- Pivot for a sprung rocker that stops carriers on an assembly bench; it turns through 7° at each catch.
- Measured from the middle of the pivot, along its axis: rocker cheeks from 27.5 to 29.5 mm each side, fixed flanges from 32 to 34 mm. All four holes are 8.2 mm.
- A spring coil with a 9.2 mm bore sits round it between the cheeks.
- A carrier's blow puts 2,500 N across it, shared by the two cheeks.
- It must stay in place endwise and come out for service.
- Walls of the surrounding cut-out stand 42 mm from the middle.
- Dry room with a drop of oil; 1,000 needed a year.

Holes of 8.2 mm take 8 mm bright bar as it comes, so only the ends need turning. Each cheek pushes with 1,250 N, 4.5 mm from its flange: 1,250 × 4.5 / 50 mm³ = 112 MPa in bending, which 303 stainless carries without hardening. It also machines freely and doesn't rust in an oiled pivot.

Retaining rings hold it endwise and pull off for service. Their grooves are 6 mm in diameter and 0.75 mm wide, for DIN 6799 size 6, and start 34.6 mm from the middle, 0.6 mm outside the flanges. The weakened section therefore lies beyond the bending. The pin is 76 mm long, which leaves 2.65 mm outside each groove and 4 mm to the walls. A 1 mm chamfer leads each end through the four holes.

The model, in build123d:

```python
"""Pin."""

from build123d import *

SHEET = 2
WINDOW_W = 64
PIN_D = 8
PIN_L = 76
PIN_CHAMFER = 1
GROOVE_D = 6
GROOVE_W = 0.75
END_PLAY = 0.6
GROOVE_Y = WINDOW_W / 2 + SHEET + END_PLAY

with BuildPart() as pin:
    Cylinder(PIN_D / 2, PIN_L)
    chamfer(pin.edges().filter_by(GeomType.CIRCLE), PIN_CHAMFER)
    with BuildSketch(Plane.XY.offset(GROOVE_Y), Plane.XY.offset(-GROOVE_Y - GROOVE_W)):
        Circle(PIN_D)
        Circle(GROOVE_D / 2, mode=Mode.SUBTRACT)
    extrude(amount=GROOVE_W, mode=Mode.SUBTRACT)

result = pin.part
```
